- Sits under each side edge of a robot's electronics deck. It takes the torso's side screws and holds the top of a snap-on skirt. 200 a year.
- Datum: the deck's underside, and the upright plane on which the torso's tongue bears, 1 mm outside the deck's edge.
- Deck: 3 mm aluminium, with two 4.5 mm holes 88 apart, 25 mm in from that plane.
- Torso tongue: two M4 × 10 screws from outside, 40 apart, 20 mm down, through 6 mm of nylon.
- Skirt: a rubber grommet for a 14 mm hole in 4 mm plate, 46 mm down on the middle line.
- On the left the deck has a slot 46 wide, open at the edge and 10 mm off the middle line, which needs bridging.
- A shin against the skirt presses the grommet inward with 200 N.
- Indoors, occasional spills.

The grommet asks for 4 mm plate, and M4 threads can be cut straight into that thickness of steel. So this is a laser-cut angle in S235 with one bend, tapped in a jig and zinc plated.

The upright leg is 64 wide. At the bend, 200 N × 44 mm over a modulus of 64 × 4² / 6 = 171 mm³ gives about 52 MPa. The top flange widens to 106 mm, so that its two screws stand on either side of the deck's slot and close it.

A push on the skirt presses the flange's inner edge up against the deck and pulls on the screws. The flange runs 10 mm past them, which keeps that pull to about 200 × 46 / 10 = 920 N for the pair. The wings that reach out to the screws are then the most stressed place: 460 N × 12 mm on a 20 × 4 mm section is about 104 MPa. The lower corners are rounded to 24 mm.

CAD program (CadQuery, mm):

```python
"""Deck bracket. Under each side of the deck, it takes the torso's screws and the skirt's grommet; the left one closes the deck's slot.

z = 0 is the deck's underside. x points outward from the robot's middle, so the plane on which the torso's tongue bears lies at x = 237.
"""

import cadquery as cq

SEAM_Z = 403
PLATE_T = 4
PEG_HOLE = 14
SIDE_PEG_Z = 354
DECK_W = 472
DECK_T = 3
DECK_Z = SEAM_Z - DECK_T
BRACKET_W = 64
BRACKET_Y = DECK_W / 2 + 1
BRACKET_SCREWS = [(212, -44), (212, 44)]
BODY_SCREW_PITCH = 40
BODY_SCREW_Z = 380
BRACKET_START = 202
BRACKET_BOTTOM = SIDE_PEG_Z - PEG_HOLE - DECK_Z

x, y = BRACKET_SCREWS[1]

# The bend has an inner radius of one thickness.
bracket = (
    cq.Workplane("XZ")
    .moveTo(BRACKET_START, 0)
    .lineTo(BRACKET_Y - 2 * PLATE_T, 0)
    .tangentArcPoint((BRACKET_Y, -2 * PLATE_T), relative=False)
    .lineTo(BRACKET_Y, BRACKET_BOTTOM)
    .lineTo(BRACKET_Y - PLATE_T, BRACKET_BOTTOM)
    .lineTo(BRACKET_Y - PLATE_T, -2 * PLATE_T)
    .tangentArcPoint((BRACKET_Y - 2 * PLATE_T, -PLATE_T), relative=False)
    .lineTo(BRACKET_START, -PLATE_T)
    .close()
    .extrude(BRACKET_W / 2, both=True)
    .faces("<Z")
    .edges("|X")
    .fillet(24)
)

flange = (
    cq.Workplane("XY")
    .center(x, 0)
    .rect(2 * (x - BRACKET_START), 2 * (y + 9))
    .extrude(-PLATE_T)
    .edges("|Z")
    .fillet(4)
)

result = (
    bracket.union(flange)
    .copyWorkplane(cq.Workplane("XY"))
    .pushPoints(BRACKET_SCREWS)
    .circle(2)
    .cutBlind(-PLATE_T)
    .copyWorkplane(cq.Workplane("YZ", origin=(BRACKET_Y, 0, 0)))
    .pushPoints([(side * BODY_SCREW_PITCH / 2, BODY_SCREW_Z - DECK_Z) for side in (-1, 1)])
    .circle(2)
    .cutBlind(-PLATE_T)
    .copyWorkplane(cq.Workplane("YZ", origin=(BRACKET_Y, 0, 0)))
    .pushPoints([(0, SIDE_PEG_Z - DECK_Z)])
    .circle(PEG_HOLE / 2)
    .cutBlind(-PLATE_T)
)
```
